A tool-change arm needs a catch in each jaw that lets a holder's 63.55 mm flange slip in sideways, snaps out behind it, and holds it against 51 N while the arm turns. The catch slides in a 10 mm bore whose axis passes 22 mm beside the tool's axis; along it, from the point nearest the tool's axis, a 4 mm cross pin sits at 59.6 mm, 5 mm off the bore's axis, and the bore ends at 111.6 mm, where a spring (9.5 mm outside, 6.7 mm inside, 42 mm long as fitted) pushes with 68 N. Beyond it a 6.5 mm bore leads to a 10 mm lock pin at 208 mm, 5.2 mm off the axis, which must block the catch while the arm is lowered and otherwise offers a 4 mm neck to pass; coolant and fine chips get in, and 240 are needed a year.

The spring alone can't be trusted to hold the tool. The flange meets the rounded nose at a slant, so 51 N sideways pushes it back with 51 x 29.6 / 21.5 = 70 N, against 68 N of spring. So a 6 mm tail runs back through the spring and ends about 0.2 mm short of the lock pin. When the pin's neck comes level, the tail slides past it.

The nose has a 4.5 mm radius, so an arriving flange wedges it in. Its tip must retreat from 25.1 mm to beyond 31.8 mm; a stroke of 8.5 mm takes it to 33.6 mm. The 5.8 mm neck is 12.5 mm long round the 4 mm cross pin, and 12.5 - 4 = 8.5 mm, so one pin stops the stroke at both ends.

It is turned from 42CrMo4 bar, nitrided against the flange's rubbing, and ground to 9.94 mm to slide in its bore.

The model, in OpenSCAD:

```openscad
// Arm plunger. z runs along the bore toward the point nearest the tool's axis;
// z = 0 is the centre of the nose's radius, 29.6 mm short of that point.

$fn = 96;

PLUNGER_D = 10;
PLUNGER_L = 40;
PLUNGER_STROKE = 8.5;
PLUNGER_TAIL = [6, 173.7];  // diameter, reach below z = 0

NECK_D = 5.8;
TIP_R = 4.5;

// Points of a quarter arc about c, from +x to +y.
function quarter(c, r, steps = $fn / 4) =
    [for (i = [0 : steps]) c + r * [cos(90 * i / steps), sin(90 * i / steps)]];

module arm_plunger() {  // it snaps behind the holder's flange
    r = (PLUNGER_D - 0.06) / 2;
    neck = [8 - PLUNGER_L, 12 + PLUNGER_STROKE - PLUNGER_L];
    tail = PLUNGER_TAIL[0] / 2;
    long = PLUNGER_TAIL[1];

    rotate_extrude()
        polygon(concat(
            [
                [0, -long],
                [tail, -long],
                [tail, -PLUNGER_L],
                [r, -PLUNGER_L],
                [r, neck[0]],
                [NECK_D / 2, neck[0]],
                [NECK_D / 2, neck[1]],
                [r, neck[1]]
            ],
            quarter([r - TIP_R, 0], TIP_R),
            [[0, TIP_R]]
        ));
}

arm_plunger();
```
